- Pulls up under a glass flange, and sets how far a spring clamp opens.
- Datum: hinge pin axis; the pin is 6.5 mm.
- Flange: axis 45 mm in front; flat underside 9.6 mm below the pin, at 22.5 to 27.5 mm radius; 42 mm neck with a 1.5 mm fillet; 64 N.
- A second flange, with the same neck, lies over this one in the opposing jaw's fork. The two forks must centre the necks on each other.
- The opposing jaw's ears stand 52 mm apart inside. Its flat plate lies 11.1 mm above the pin when the clamp grips. Opening must end at 13°.
- Spring round the pin: 20.4 mm across and 40.3 mm long, on a tube 41 mm long. One foot presses on this part with 280 N, 10 to 17 mm behind the pin and 11.1 mm below it. The spring must not wander sideways.
- Hand: up to 70 N; the other finger presses 90 mm behind and 35 mm below the pin, and the grip should span 70 mm or less.
- Autoclaved at 121 °C.
- 6,000 a year.

This jaw has four jobs: gripping, centring the neck, guiding the spring and stopping the travel. One pressing in 2.5 mm aluminium 5052-H32 does all four.

The ears are 51 mm over their outside, so they turn between the opposing ears with 0.5 mm each side. From the pin back they step in by 2 mm and become tails, 42 mm apart inside. The spring then has under 1 mm to wander each way. The tails' edges are cut at 13° to the opposing plate, so at the end of the opening they land flat on it.

In front, a fork with a 1.5 mm bead on each arm bears on the flange's flat, in line with its axis. The arms stay 1.5 mm clear of the neck's fillet. Between them a V throat, rounded to a radius of 21.5 mm, centres the neck to within 0.5 mm.

The handle drops at 63°, which puts the finger 92 mm from the pin and the grip at about 60 mm. It is arched for stiffness, and the arch continues round the knee and between the ears as a rib, so a hard squeeze is carried into the plate.

CAD program (build123d, mm):

```python
"""Lower jaw, drawn upside down, with its plate on top. The origin is on the hinge pin's axis, and the fork points to -X."""

from math import cos, radians, sin, tan
from build123d import *

MEMBRANE_T = 0.15
FLANGE_R, NECK_R, BASE_FLANGE, FUNNEL_FLANGE = 29, 21, 7, 12
FLANGE_FILLET = 1.5
GRIP = BASE_FLANGE + MEMBRANE_T + FUNNEL_FLANGE
PIVOT_X = 45
SHEET, BEND_R, KNEE_R = 2.5, 2.5, 5
PAD, PAD_R, PAD_Y = 1.5, 10, FLANGE_R - FLANGE_FILLET  # a bead across each fork arm bears on the flange's flat, in line with the axis
JAW_GAP = GRIP + 2 * PAD
PLATE_Z = JAW_GAP / 2 + SHEET
FORK_TIP, FLARE_X, FLARE, EAR_BACK = -62, -13, 17, 19
FORK_R = NECK_R + FLANGE_FILLET + 1.5  # the beads stay clear of the necks' fillets
CRADLE_R, CRADLE_ANGLE = NECK_R + 0.5, 38  # the forks' V throat centres both necks
CROWN_R, CROWN_RISE, HANDLE_W, HANDLE_END = 20, 6.5, 26, 19
HANG_D, HANG_BACK = 5, 11
HOLE_D = 6.8
EAR_PLAY = 0.5
CLAMP_HALF = 28.5
OPENING, TAIL_X, TAIL_STEP, TRIM_PLAY = 13, 6, 2, 0.05
TAIL = [(x, x * tan(radians(OPENING)) - (JAW_GAP / 2 - TRIM_PLAY) / cos(radians(OPENING)), 2) for x in (TAIL_X, EAR_BACK)]
LOWER = dict(half=CLAMP_HALF - SHEET - EAR_PLAY, step=TAIL_STEP, knee=23.5, slope=63, length=89, nose=10, trim=(1, 0, 0),
             edge=[(FORK_TIP, 4, 3), (-13, 4, 4), (-6, -8, 5), *TAIL])


def outline(points, plane=Plane.XY):
    """A polygon whose corners are rounded where a point has a third number."""
    with BuildSketch() as sketch:
        Polygon(*[p[:2] for p in points], align=None)
        for u, v, radius in (p for p in points if len(p) == 3):
            fillet(sketch.vertices().sort_by_distance((u, v))[0], radius)
    return plane * sketch.sketch


def both_sides(points):
    return [*points, *[(p[0], -p[1], *p[2:]) for p in reversed(points)]]


def ridge_plane(jaw):
    """On the handle's crown above the knee: x along the handle, z out of it."""
    return Plane(Location((jaw["knee"], 0, PLATE_Z), (0, -jaw["slope"], 0))).offset(CROWN_RISE)


def crown_form(jaw, radius):
    """The round-nosed rod whose side is a handle's crown. On the lower jaw it goes round the knee and on between the ears, as a rib."""
    axis, level = ridge_plane(jaw).offset(-CROWN_R), PLATE_Z + CROWN_RISE - CROWN_R
    nose, end = (axis.origin + axis.x_dir * along for along in (jaw["nose"], jaw["length"] + 50))
    path = Wire(Line(nose, end))
    if jaw["slope"] > 0:
        corner = axis.origin + axis.x_dir * (level - axis.origin.Z) / axis.x_dir.Z
        path = Wire(FilletPolyline((jaw["nose"], 0, level), corner, end, radius=CROWN_R + KNEE_R).edges())
    start = Plane(path @ 0, x_dir=(path % 0).cross(Vector(0, 1, 0)), z_dir=path % 0)
    with BuildPart() as crown:
        with Locations(start):
            Sphere(radius, arc_size2=0, align=(Align.CENTER, Align.CENTER, Align.MAX))
        with BuildSketch(start):
            Circle(radius)
        sweep(path=path)
    return crown.part


def jaw_form(jaw, inset):
    """The solid under a jaw's outer face (inset 0) or under its inner face (inset SHEET), before it is trimmed."""
    slope, reach, floor = radians(jaw["slope"]), jaw["length"] + 10, -110
    front, back = FORK_TIP - 5, jaw["knee"] + reach * cos(slope)
    top, half = PLATE_Z - inset, jaw["half"] - inset
    flare, shift, step = tan(radians(FLARE)), inset * tan(radians(FLARE / 2)), jaw["step"]
    knee, waist, tail = jaw["knee"] + inset * tan(slope / 2), FLARE_X - shift, TAIL_X - shift
    knee_r = KNEE_R + (SHEET - inset if slope < 0 else inset)
    side = [(front, floor), (back, floor), (back, top + (back - knee) * tan(slope)), (knee, top, knee_r), (front, top)]
    joggle = [(tail - step / flare, half, KNEE_R + SHEET - inset), (tail, half - step, KNEE_R + inset)] if step else []
    plan = [(front, half + (waist - front) * flare), (waist, half, 10 + inset), *joggle, (back, half - step)]
    crown = crown_form(jaw, CROWN_R - inset)
    bead = Plane((-PIVOT_X, 0, GRIP / 2 + PAD_R), x_dir=(0, 1, 0))
    with BuildPart() as form:
        # Plate, bent at the knee, with its flared sides turned down
        extrude(outline(side, Plane.XZ), 60, both=True)
        extrude(outline(both_sides(plan)), 200, both=True, mode=Mode.INTERSECT)
        plate = [face for face in form.faces() if face.normal_at().Z > 0.1]
        fillet([e for face in plate for e in face.edges() if abs(e.center().Y) > half - step - 1], BEND_R + SHEET - inset)
        # The handle's crown, which runs out into the plate
        add(crown)
        fillet([e for e in form.edges(Select.NEW) if e.center().X < back - 12], BEND_R + inset)
        split(bisect_by=Plane.YZ.offset(back - 2), keep=Keep.BOTTOM)
        # The bead across the fork
        with BuildSketch(bead):
            SlotCenterToCenter(2 * PAD_Y, 2 * (PAD_R - SHEET + inset))
            split(bisect_by=Plane.XZ)
        revolve(axis=Axis(bead.origin, bead.x_dir), mode=Mode.SUBTRACT)
        fillet(form.edges(Select.NEW), 1 + SHEET - inset)
    return form.part


jaw = LOWER

outer, inner, ridge = jaw_form(jaw, 0), jaw_form(jaw, SHEET), ridge_plane(jaw)
shoulder, cradle = jaw["half"] - jaw["step"] - BEND_R - SHEET - 0.5, radians(CRADLE_ANGLE)
apex = CRADLE_R / sin(cradle) - PIVOT_X
half = [(apex - FORK_R / tan(cradle), FORK_R, 10), (FORK_TIP, FORK_R, 3), (FORK_TIP, 60), (EAR_BACK, 60), (EAR_BACK, shoulder, 4),
        (EAR_BACK + 12, HANDLE_W / 2, 8), (150, HANDLE_W / 2)]
plan = [(apex, 0, CRADLE_R), *both_sides(half)]
side = [(FORK_TIP, PLATE_Z), *jaw["edge"], (EAR_BACK, PLATE_Z - 2 * SHEET), (EAR_BACK + 1, -120), (FORK_TIP - 1, -120)]
with BuildPart() as part:
    add(outer)
    add(inner, mode=Mode.SUBTRACT)
    # Fork, shoulders and handle; then skirts and ears
    extrude(outline(plan), 200, both=True, mode=Mode.INTERSECT)
    extrude(outline(side, Plane.XZ), 60, both=True, mode=Mode.SUBTRACT)
    # The handle's round end
    with BuildSketch(ridge):
        with Locations((jaw["length"] - HANDLE_END, 0)):
            Rectangle(40, 40, align=(Align.MIN, Align.CENTER))
            Ellipse(HANDLE_END, HANDLE_W / 2 + 0.5, mode=Mode.SUBTRACT)
    extrude(amount=30, dir=jaw["trim"], both=True, mode=Mode.SUBTRACT)
    # Hanging hole and pin holes
    with Locations(ridge * Pos(jaw["length"] - HANG_BACK, 0)):
        Hole(HANG_D / 2, 2 * SHEET)
    Cylinder(HOLE_D / 2, 4 * CLAMP_HALF, rotation=(90, 0, 0), mode=Mode.SUBTRACT)

result = part.part
```
